We need 120 stub axles a year for the small middle wheels of a sewer crawler. A spur gear drives each one; the wheel touches down only when the vehicle straddles a hump.

Measure from the vehicle's centre plane. Two 20 x 37 x 9 ball bearings sit at 46 to 55 and 66 to 75 mm, held in their housings with 0.1 mm end float. Between them, at 55.5 to 63.5, is a gear with a 21 mm hexagon bore, fitted from the inner end. Two 20 x 30 x 7 lip seals run at 75.3 to 89.3 and go on from outside.

The aluminium wheel hub occupies only 91 to 97 mm. An M6 screw with a 20 mm washer draws it inward. The wheel is 120 mm across, centred at 81, and may carry 108 N. Torque can reach 9.7 N m if it jams. The outer end works in sewage.

The hub is only 6 mm long, and that settles the outer end. A 5 mm key of 5.5 mm length stands 2 mm out of the shaft, and would press on the aluminium with 9700 / 7.5 / (5.5 x 2) = 118 MPa. A 13 mm hexagon of the same length spreads the torque over six flats, at about 63 MPa peak, so I mill a hexagon.

It ends at 96.5, which leaves 0.5 mm for the M6 screw to pull the hub tight against the shoulder at 91.

The rest is turned from 420 stainless, then hardened and ground where the seals run. A 24.8 mm collar between the bearings carries the gear's hexagon and stops the outer bearing. The seal journal ends in a cone down to 18.2 mm, which spreads the lips gently. The wheel's load acts only 10.5 mm outside the outer bearing's middle, so bending is slight.

CAD program (OpenSCAD, mm):

```openscad
// Middle axle.

$fn = 96;
eps = 0.01;

MID_HUB = 97;
JOURNAL_D = 20;
SEAT_D = 15;
SEAT_X = 91;
AXLE_HEX = 21;
MID_HEX = 13;
AXLE_GRIP = 11.5;
PLAY = 0.03;
END_FLOAT = 0.1;  // of a shaft between two bearings that are both held by their housing
CONE_RISE = 0.9;  // DIN 3760: the cone over which the lip of a seal climbs onto its journal
CONE_L = 1.8;
HULL_HALF = 55;
GEAR_W = 8;
GEAR_POCKET = 9;
GEAR_X = HULL_HALF + (GEAR_POCKET - GEAR_W) / 2;
AXLE_BEARING = [20, 37, 9];
INNER_BEARING_X = 46;
OUTER_BEARING_X = 66;
PITCH = 1;  // M6

end = MID_HUB - 0.5;
hexagon = [INNER_BEARING_X + AXLE_BEARING[2], GEAR_X + GEAR_W + 0.2];
shoulder = OUTER_BEARING_X - END_FLOAT;
r = JOURNAL_D / 2;
collar = 12.4;

// A blind tapped hole: thread, run-out and the drill's point.
module tap(d, grip) {
    thread = grip + 1.5 * PITCH;
    drilled = thread + 1.6 * PITCH;
    core = (d - PITCH) / 2;
    rotate_extrude()
        polygon([
            [0, eps], [d / 2, eps], [d / 2, -thread], [core, -thread],
            [core, -drilled], [0, -drilled - core * tan(20)]
        ]);
}

// A hexagon along z, from z[0] to z[1].
module hex_bar(across, z) {
    translate([0, 0, z[0]])
        cylinder(r = across / 2 / cos(30), h = z[1] - z[0], $fn = 6);
}

module journal() {
    c = 0.5;
    rotate_extrude()
        polygon([
            [0, INNER_BEARING_X], [r - c, INNER_BEARING_X], [r, INNER_BEARING_X + c],
            [r, SEAT_X - CONE_L], [r - CONE_RISE, SEAT_X], [0, SEAT_X]
        ]);
}

module shoulder_collar() {
    c = 0.3;
    rotate_extrude()
        polygon([
            [0, hexagon[1]], [collar, hexagon[1]], [collar, shoulder - c],
            [collar - c, shoulder], [0, shoulder]
        ]);
}

module wheel_seat() {
    c = 0.5;
    seat = (SEAT_D - PLAY) / 2;
    intersection() {
        hex_bar(MID_HEX - 2 * PLAY, [SEAT_X - eps, end + 1]);
        rotate_extrude()
            polygon([
                [0, SEAT_X - 1], [seat, SEAT_X - 1], [seat, end - c],
                [seat - c, end], [0, end]
            ]);
    }
}

difference() {
    union() {
        journal();
        hex_bar(AXLE_HEX - 2 * PLAY, [hexagon[0], hexagon[1] + eps]);
        shoulder_collar();
        wheel_seat();
    }
    translate([0, 0, end])
        tap(6, AXLE_GRIP);
}
```
